The customer's tool screws onto the front of an electric cylinder's push rod. This part carries the tool and closes the hollow rod. Distances run from the shoulder that the tool's lock nut can rest against.
- Forwards: thread M16x1.5, 32 mm long.
- Rearwards: a stainless tube, 27.95 mm outside, beginning at 12.5 mm, with an M24x1 thread inside, 16 mm deep.
- A 17 mm spanner must hold the rod while the lock nut is tightened. The same grip tightens the rod's own threads at assembly.
- The seam with the tube passes close to a soft wiper and must not be rough.
- Load 5,000 N, push and pull.
- Exposed to dust, chips and damp hands.
- 1,500 a year.

Stainless 303 resists damp and cuts cleanly, which suits a part made almost wholly on the lathe. Only the two spanner flats are milled.

Behind the M16x1.5 stud comes a neck 20 mm across and 10 long. The flats, 17 mm apart, run along its first 9 mm and end in a 1.5 mm radius. They clear the 16 mm stud, so milling never touches the thread. A 1 mm fillet joins the neck to the collar.

The collar is 2.5 mm long and 27.95 across, the same as the tube, so the rod runs on without a step; a 0.3 mm chamfer breaks the edge at the seam. Behind it a solid M24x1 plug, 14 mm long, stops 2 mm short of the tube's thread end, so the collar seats first.

Both threads have reliefs at their shoulders. The stud's, 13.9 mm across, is the weakest section: 5,000 / 152 = 33 MPa.

The model, in build123d:

```python
"""Rod end."""

from build123d import *

RIM_EDGE, EDGE, BOLD_EDGE = 0.3, 0.5, 0.8  # chamfers
THREAD_EDGE = 0.7  # chamfer and relief depth of a thread, in pitches
PITCH, RELIEF, FINE, FINE_RELIEF = 1.5, 3, 1, 2  # thread pitches, each with the width of its relief
FIT = 0.05
STUD_D = 16
STUD_L = 32
NECK_D, NECK_L, NECK_R = 20, 10, 1
FLATS_AF = 17
FLATS_R = 1.5
ROD_D, COLLAR_L = 28, 2.5
PLUG_THREAD, PLUG_L = 24, 14


def land(d, start, end, chamfer=0):
    """One diameter of a profile, chamfered at its start: positive on a shaft, negative in a bore."""
    lead = [(d - 2 * chamfer, start)] if chamfer else []
    return [*lead, (d, start + abs(chamfer) * (1 if end > start else -1)), (d, end)]


def relief_d(d, pitch):
    return d - 2 * THREAD_EDGE * pitch


def turn(profile, mode=Mode.ADD):
    """Revolves a profile, closed to the axis, into the part being built."""
    with BuildSketch(Plane.XZ, mode=Mode.PRIVATE) as half:
        Polygon(*[(d / 2, z) for d, z in dict.fromkeys([(0, profile[0][1]), *profile, (0, profile[-1][1])])], align=None)
    revolve(half.sketch, Axis.Z, mode=mode)


def ring(d, bore, z, length, mode=Mode.ADD):
    """A plain ring from z upward; subtracted, it is a groove."""
    with BuildSketch(Plane.XY.offset(z), mode=Mode.PRIVATE) as face:
        Circle(d / 2)
        Circle(bore / 2, mode=Mode.SUBTRACT)
    extrude(face.sketch, length, mode=mode)


def circle_at(part, d, z):
    return [e for e in part.edges().filter_by(GeomType.CIRCLE) if abs(e.radius - d / 2) + abs(e.arc_center.Z - z) < 0.01]


back = NECK_L + COLLAR_L
with BuildPart() as end:
    turn(land(STUD_D, -STUD_L, 0, THREAD_EDGE * PITCH) + land(NECK_D, 0, NECK_L, EDGE) + land(ROD_D - FIT, NECK_L, back, BOLD_EDGE)
         + land(PLUG_THREAD, back + PLUG_L, back, THREAD_EDGE * FINE)[::-1])
    fillet(circle_at(end, NECK_D, NECK_L), NECK_R)
    chamfer(circle_at(end, ROD_D - FIT, back), RIM_EDGE)
    ring(NECK_D, relief_d(STUD_D, PITCH), -RELIEF, RELIEF, Mode.SUBTRACT)
    ring(ROD_D, relief_d(PLUG_THREAD, FINE), back, FINE_RELIEF, Mode.SUBTRACT)
    with BuildSketch(Plane.XZ), Locations((0, NECK_L - NECK_R - NECK_D / 2)), GridLocations(FLATS_AF + NECK_D, 0, 2, 1):
        RectangleRounded(NECK_D, NECK_D, FLATS_R)
    extrude(amount=NECK_D, both=True, mode=Mode.SUBTRACT)

result = end.part
```
